This is the top plate of a small four-wheel robot, on which customers mount boards, sensors and a battery.

- Datum: centre of its underside, x forward, y left, z up.
- Supports: four M3 spacers, 4.6 mm across flats, at (±40, 0) and (0, ±16), screwed from above.
- Tyres: tops 4 mm below the underside, at x = ±24, between y = ±27 and ±45.
- Usable top: at least 80 x 80 mm, with six or more free M3 points.
- Motor plugs, 4.3 x 3.2 mm, come up through the middle. Straps 8 mm wide pass through ahead of and behind it.
- The robot turns between walls 150 mm apart.
- Loads: 250 g carried, a 50 N hand press near the middle, a 20 N knock on the front edge.
- Weight up here makes the robot tip sooner.
- Bare hands, indoors, no rust.
- 3,000 a year.

Since the plate lies above the tyres, it can be as wide as the robot. At 90 x 90 mm with R3 corners it sweeps a circle of about 125 mm, inside the 150 mm lane.

I cut it by laser from 0.76 mm stainless 304 and tumble it. It weighs about 45 g, needs no coating and has no burr. A flat plate needs no press tool at this volume.

Twelve 3.4 mm holes take M3 screws: four over the spacers and eight free ones at x = ±40, y = ±16 and ±36. A 10 mm centre hole passes the plugs, and two 20 x 10 mm slots at x = ±23 pass the straps.

The hand press is the hard case. Between the slots, beside the centre hole, 16 mm of sheet spans the 32 mm between side spacers. With the load at mid-span and shared by both sides of the hole, that gives 130 MPa with clamped ends and 260 MPa with hinged ones, against a yield of about 205 MPa. It must be tested. Sheet of 1.0 mm would add 14 g. The corners overhang, so heavy items belong in the middle.

The part in CadQuery (millimetres):

```python
"""Upper deck."""

import cadquery as cq

SHEET = 0.76  # 22 gauge
DECK_L = 90
UPPER_W = 90
DECK_CORNER = 3
SLOT_L, SLOT_W, SLOT_CORNER = 20, 10, 3
SLOT_X = 23
CENTRE_HOLE = 10
M3_HOLE = 3.4
END_ROW_X = 40  # the row of holes along each end
INNER_ROW_Y = 16  # side standoffs and inner spare holes
OUTER_ROW_Y = 36
CORNERS = {"front left": (1, 1), "rear left": (-1, 1), "rear right": (-1, -1), "front right": (1, -1)}
STANDOFF_AT = [(END_ROW_X, 0), (0, INNER_ROW_Y), (-END_ROW_X, 0), (0, -INNER_ROW_Y)]
INNER_SPARE_AT = [(i * END_ROW_X, j * INNER_ROW_Y) for i, j in CORNERS.values()]
OUTER_SPARE_AT = [(i * END_ROW_X, j * OUTER_ROW_Y) for i, j in CORNERS.values()]
SLOT_AT = [(SLOT_X, 0), (-SLOT_X, 0)]

slots = (
    cq.Workplane("XY")
    .pushPoints(SLOT_AT)
    .rect(SLOT_L, SLOT_W)
    .extrude(SHEET)
    .edges("|Z")
    .fillet(SLOT_CORNER)
)

deck = (
    cq.Workplane("XY")
    .rect(DECK_L, UPPER_W)
    .extrude(SHEET)
    .edges("|Z")
    .fillet(DECK_CORNER)
    .cut(slots)
)
deck = deck.cut(cq.Workplane("XY").circle(CENTRE_HOLE / 2).extrude(SHEET))
deck = deck.cut(
    cq.Workplane("XY")
    .pushPoints(STANDOFF_AT + INNER_SPARE_AT + OUTER_SPARE_AT)
    .circle(M3_HOLE / 2)
    .extrude(SHEET)
)

result = deck
```
